The frame of a shoulder plane has x back from the sole's front and z up from the sole; s and h run along and square to a blade rising at 15° from x 68.5. Under its nose slides a toe 31.75 wide, 67 long and 19 high with a 22 × 3.5 mm tongue, held by an M6 screw (x 25.5, washer at z 59.5, travel 2.9) and set by a screw that a 3 mm dowel at x 4.5 retains. Behind, it takes the 32 mm blade, which is 18.5 mm wide behind s 31, four M4 screws at s 49.5 and 79, a 12 mm pivot at s 108 with a 6 mm shaft through it at h -6, a 14 mm traveller on that shaft at s 87.5, which reaches down to h -10.5 and moves 7 forward and 2.5 back, a 20 mm wide cap from the rear, and a 6.35 mm pin at s 55, h 42.5 carrying up to 2,080 N; a front knob screws in M6 on top or either side, hands push with 150 N, and 3,000 are needed yearly.

The body must be stiff, heavy and exactly as wide as the toe, so I sand cast it in ductile iron and machine only the working faces.

- A cored channel 22 mm wide lets the cap in from the open heel and leaves 4.9 mm walls. Each pin hole then bears 1,040 / (6.35 × 4.9) = 33 MPa.
- The blade rests on a front land and a rear pad. The floor between them is cast at least 1.5 mm lower in the middle and, with its draft, about 1.2 mm lower under the blade's edges, and needs no cutting.
- The nose is hollow. A cast bridge inside it carries the locking screw's slot, whose ends stop the toe.
- The tongue's groove is 0.4 mm deeper than the tongue, so the toe is drawn against its shoulders.
- Pockets 5.5 mm deep and a 22 mm finger hole give the hands a hold. The upper edges are chamfered 1.3 mm, while the sole's long edges stay square to reach into corners.
- The pockets have draft, and the cored corners 2 mm fillets, for casting.

CAD program (CadQuery, mm):

```python
"""Body."""

from math import cos, radians, sin, tan
import cadquery as cq

WIDTH, HEEL, HEEL_CORNER, NOSE_FLAT, BREAK, DRAFT = 31.75, 203.6, 200, 42, 1.3, 2
HALF = WIDTH / 2
EDGE, BED_ANGLE, LIP = 68.5, 15, 2.5
BED = cq.Plane(cq.Location((EDGE, 0, 0), (0, -BED_ANGLE, 0)))


def on_bed(along, above, radius=0):
    """An outline's row from sizes along and above the bed."""
    a = radians(BED_ANGLE)
    return EDGE + along * cos(a) - above * sin(a), along * sin(a) + above * cos(a), radius


SKYLINE = [(-2, -3, 0), (-2, 30, 0), (0.5, 40, 20), (0.5, 47, 10), (-11.5, 62, 7), (15, 69, 90), (42.5, 69.5, 16), (54.5, 60.5, 16), (100, 67.5, 300),
           (138.5, 67.5, 13), (153.5, 31.5, 13), (189.5, 31.5, 11), (196, 17.5, 13), (208, 12.5, 0), (208, -3, 0)]
TOE_L, THROAT_R = 67, 6.5
THROAT = [(TOE_L, -4, 0), (TOE_L, 4, 0), (62.5, 11, 20), (62.5, 31.5, 14), (99, 35, 14), on_bed(40, 0, THROAT_R), on_bed(-1, 0)]
THROAT_RIM = [on_bed(-0.2, 0.2), (61, 10.5, 21), (61, 32.5, 15), (100, 36.5, 15), on_bed(41, 0.2, THROAT_R)]
POCKET = [(4.5, 26, 6), (4.5, 38.5, 6.5), (42, 52.5, 160), (92, 59.5, 5.5), (95.5, 42.5, 5), (62, 39, 18), (55, 26, 4)]
POCKET_FLOOR = [(7.5, 30.5, 3), (7.5, 37.5, 3), (42, 51, 160), (91, 58, 4.5), (94, 43.5, 4), (60.5, 40, 14), (53.5, 30.5, 4)]
POCKET_DEPTH, CHANNEL_W, ROOF_END, CORE_R = 5.5, 22, 119, 2
PAD_FROM, PAD_TO, PAD_W, PAD_STOCK, BED_RELIEF = 97, 133, 21, 1.5, 1.5  # rear part of the bed, and the cast floor ahead of it
CHANNEL = [on_bed(12, 8, 3), on_bed(12, 32, 4), on_bed(42, 32, 4),  # room over the throat to turn the blade's head on edge and draw it out
           (101, 61, 4), (ROOF_END, 62.5, 0), (ROOF_END, 84, 0), (222, 84, 0), (222, 0, 0), (212, 0, 0), (212, 22, 0), (197, 22, 0),
           on_bed(PAD_TO, PAD_STOCK), on_bed(PAD_FROM, PAD_STOCK), on_bed(PAD_FROM, -14, 3),
           on_bed(71, -13, 5), on_bed(62, -BED_RELIEF, 5), on_bed(34.5, -BED_RELIEF, 3), on_bed(31, 3)]
SCOOP_X, SCOOP_Z, SCOOP_R = 190, 5.5, 40
HOLLOW = [(9, 2, 0), (9, 46, 6), (50, 55, 20), (104, 61, 0), (104, 24, 0), (56, 2, 0)]
HOLLOW_W, CROSS_BAR, CROSS_BAR_D = 12, (54.5, 28.5), 8
BRIDGE_Z, BRIDGE_D = 27, 17  # its slot stops the locking screw just above the toe
FINGER, FINGER_D, SIDE_HOLE, SINK_D = (127.5, 28.5), 22, (41.5, 62), 7.5
SET_SCREWS, SET_SINK_D = (49.5, 79), 4.6
SET_D = 4
FULCRUM = (55, 42.5)
FULCRUM_D = 6.35
DOWEL_PRESS = 0.02
FRONT_SEAT, SEAT_D, FRONT_TAP = (-45.5, 80), 9, 12
SEAT_Z = 19
TONGUE_W = 22
TONGUE_H = 3.5
TONGUE_GAP = 0.4
MOUTH_CLOSE = 1.4
MOUTH_OPEN = 1.5
LOCK_X = 25.5
LOCK_D = 6
LOCK_SLOT_W = 6.6
RECESS_Z, RECESS_W, RECESS_SINK = 59.5, 15, 66
SLOT_X, SLOT_RUN = LOCK_X + (MOUTH_CLOSE - MOUTH_OPEN) / 2, MOUTH_CLOSE + MOUTH_OPEN - (LOCK_SLOT_W - LOCK_D)
ADJUST_Z = 16.5
GROOVE_D = 6.5
DOWEL_X = 4.5
DOWEL_D = 3
DOWEL_L = 12
DOWEL_Z, DOWEL_HOLE = ADJUST_Z + GROOVE_D / 2 + 0.3, DOWEL_D - DOWEL_PRESS
BLADE_T = 3.175
AXIS_Z = -6
PIVOT_X = 108
PIVOT_D = 12
PIVOT_DEPTH = 15.5
SHAFT_SLOT_W = 8
STUD_D = 6


def outline(rows, offset=0, inset=0):
    """A side outline with straight sides and round corners, offset from the parting and inset all round."""
    points = [cq.Vector(x, z, 0) for x, z, _ in rows]
    following = points[1:] + points[:1]
    sides = [(b - a).normalized() for a, b in zip(points, following)]
    area = sum(a.cross(b).z for a, b in zip(points, following))
    up = cq.Vector(0, 0, 1 if area > 0 else -1)
    path = cq.Workplane("XZ", origin=(0, -offset, 0))
    for i, (point, row) in enumerate(zip(points, rows)):
        u, v, radius = sides[i - 1], sides[i], row[2]
        corner = point + up.cross(u + v) * (inset / (1 + u.dot(v)))
        if radius:
            radius += -inset if up.dot(u.cross(v)) > 0 else inset
        half_turn = u.getAngle(v) / 2
        reach = radius * tan(half_turn)
        start = corner - u * reach
        path = path.lineTo(start.x, start.y) if i else path.moveTo(start.x, start.y)
        if radius:
            middle = corner + (v - u).normalized() * (radius / cos(half_turn) - radius)
            end = corner + v * reach
            path = path.threePointArc((middle.x, middle.y), (end.x, end.y))
    return path.close()


def loft(*outlines):
    return cq.Workplane(obj=cq.Solid.makeLoft([o.val() for o in outlines], True))


def slab(rows, width, round_edges, holes=()):
    """A side outline drawn out to both sides of the parting, with draft."""
    depth = width / 2
    inset = depth * tan(radians(DRAFT))
    part = loft(outline(rows), outline(rows, depth, inset))
    for (x, z), d in holes:
        part = part.cut(cq.Solid.makeCone(d / 2, d / 2 + inset, depth, cq.Vector(x, 0, z), cq.Vector(0, -1, 0)))
    return part.faces("<Y").edges().fillet(round_edges).mirror("XZ", union=True)


def body_core():
    """The cast room inside the body: channel for the cap, scoop in the heel, hollow nose."""
    scoop = (
        cq.Workplane("YZ", origin=(SCOOP_X - 1, 0, 0))
        .center(0, 30)
        .slot2D(2 * (30 - SCOOP_Z), CHANNEL_W, 90)
        .extrude(30)
        .intersect(cq.Workplane("XY", origin=(SCOOP_X + SCOOP_R, 0, 0)).circle(SCOOP_R).extrude(80))
        .faces("<X").edges().fillet(3)
    )
    holes = ((CROSS_BAR, CROSS_BAR_D), ((LOCK_X, BRIDGE_Z), BRIDGE_D))
    return scoop.union(slab(CHANNEL, CHANNEL_W, CORE_R)).union(slab(HOLLOW, HOLLOW_W, CORE_R, holes))


def side_pockets():
    return (
        loft(outline(POCKET_FLOOR, HALF - POCKET_DEPTH), outline(POCKET, HALF))
        .faces(">Y").edges().fillet(CORE_R)
        .mirror("XZ", union=True)
    )


def throat():
    """The shaving opening with its chamfered rims, which body and toe share."""
    rims = loft(outline(THROAT_RIM, HALF), outline(THROAT_RIM, HALF - 2, 2)).mirror("XZ", union=True)
    return rims.union(outline(THROAT).extrude(HALF, both=True))


body = outline(SKYLINE).extrude(HALF, both=True).faces("|Y").edges().chamfer(BREAK)

# sole and round heel
sole = (
    cq.Workplane("XY")
    .moveTo(HEEL_CORNER, -HALF)
    .threePointArc((HEEL, 0), (HEEL_CORNER, HALF))
    .lineTo(-20, HALF)
    .lineTo(-20, -HALF)
    .close()
    .extrude(80)
)
body = body.intersect(sole)
body = body.cut(cq.Workplane("XY", origin=(-10, 0, 0)).box(10, WIDTH, NOSE_FLAT, centered=(False, True, False)))
body = body.cut(cq.Workplane("XY").box(EDGE + LIP, WIDTH, SEAT_Z, centered=(False, True, False)))  # seat of the toe
body = body.cut(cq.Workplane("XY").box(EDGE + LIP, TONGUE_W, SEAT_Z + TONGUE_H + TONGUE_GAP, centered=(False, True, False)))
for room in (side_pockets(), body_core(), throat()):
    body = body.cut(room)

set_holes = [(on_bed(x, BLADE_T / 2)[:2], SET_D, SET_SINK_D) for x in SET_SCREWS]
for side in (1, -1):  # finger hole, the front knob's side places, and set screws
    face = cq.Workplane(cq.Plane((0, -side * HALF, 0), (1, 0, 0), (0, -side, 0)))
    for (x, z), d, sink in ((FINGER, FINGER_D, FINGER_D + 2 * BREAK), (SIDE_HOLE, STUD_D, SINK_D), *set_holes):
        body = body.copyWorkplane(face).pushPoints([(x, side * z)]).cskHole(d, sink, 90, HALF)

body = body.cut(cq.Workplane("XZ").moveTo(*on_bed(*FULCRUM)[:2]).circle(FULCRUM_D / 2).extrude(WIDTH, both=True))

# slot, recess and chamfer for the locking screw
for width, z, up in ((LOCK_SLOT_W, RECESS_Z, -RECESS_Z), (RECESS_W, RECESS_Z, 12)):
    body = body.cut(cq.Workplane("XY", origin=(SLOT_X, 0, z)).slot2D(SLOT_RUN + width, width).extrude(up))
body = body.cut(
    cq.Workplane("XY", origin=(SLOT_X, 0, RECESS_SINK))
    .slot2D(SLOT_RUN + RECESS_W, RECESS_W)
    .workplane(offset=5)
    .slot2D(SLOT_RUN + RECESS_W + 10, RECESS_W + 10)
    .loft(ruled=True)
)

# the pin is pressed home on its floor
body = body.cut(cq.Workplane("XY", origin=(DOWEL_X, 0, DOWEL_Z)).circle(DOWEL_HOLE / 2).extrude(DOWEL_L))

pad_x, pad_l = (PAD_FROM + PAD_TO) / 2, PAD_TO - PAD_FROM + 2
body = (
    body
    .cut(cq.Workplane(BED).moveTo(pad_x, 0).rect(pad_l, PAD_W).extrude(5))
    .cut(cq.Workplane(BED).moveTo(pad_x, 0).rect(pad_l, SHAFT_SLOT_W).extrude(-(SHAFT_SLOT_W / 2 - AXIS_Z)))
    .cut(cq.Workplane(BED).moveTo(PIVOT_X, 0).circle(PIVOT_D / 2).extrude(-PIVOT_DEPTH))
    .cut(cq.Workplane(BED).workplane(offset=FRONT_SEAT[1]).moveTo(FRONT_SEAT[0], 0).circle(SEAT_D / 2).extrude(3))
    .cut(cq.Workplane(BED).workplane(offset=FRONT_SEAT[1]).moveTo(FRONT_SEAT[0], 0).circle(STUD_D / 2).extrude(-FRONT_TAP))
)

result = body
```
